A user's cables and hoses pass through the middle of a robot's wrist, and a lining must keep them from the gears and the grease from them. It turns with the tool flange at up to 480°/s. From the flange's rear face, the flange has a 16.96 mm bore 10 mm deep with a shoulder at its end. Going the other way, a reducer follows with an 18 mm bore, then bevel gears, and between 94 and 97 mm a rubber lip seal for a 17 mm shaft. The user needs at least 12 mm clear, in coolant mist. Yearly need: 200.

The seal and the reducer leave little choice outside: 17 mm runs in the lip and clears the 18 mm bore by 0.5 mm all round. Inside, every tenth counts for the user, so the wall is only 1 mm and 15 mm stays free.

A wall that thin has to take a press fit and a rubbing lip in damp air. Stainless 304 does both without plating, which could wear through under the seal. Drawn tube is sawn to 110 mm: 10 mm sits in the flange, up against the shoulder, and the far end stands 3 mm beyond the seal.

The outside is ground over its full length, because drawn tube is neither smooth enough for the lip nor close enough for 0.04 mm of grip. Both ends are tapered by 0.4 mm over 1 mm. One taper opens the lip without cutting it, the other starts the press fit. Tumbling rounds the inner edges where cables rub.

The model, in CadQuery:

```python
"""Wrist tube. Ground all along, with a lead-in for the seal at one end and for the flange at the other.

z = 0 is the end beyond the seal; the flange's rear face lies at z = 100, and the tube ends in the flange at z = 110.
"""

import cadquery as cq

TUBES = {"J1": (30, 2, 88), "J4": (19, 1, 64), "J6": (17, 1, 110)}  # cable tubes: diameter, wall, length
TUBE_LEAD_IN = (0.4, 1)

(d, wall, length), (drop, slope) = TUBES["J6"], TUBE_LEAD_IN
tube = (
    cq.Workplane("XZ")
    .polyline([
        (d / 2 - drop, 0),
        (d / 2, slope),
        (d / 2, length - slope),
        (d / 2 - drop, length),
        (d / 2 - wall, length),
        (d / 2 - wall, 0),
    ])
    .close()
    .revolve(360, (0, 0, 0), (0, 1, 0))
)

result = tube
```
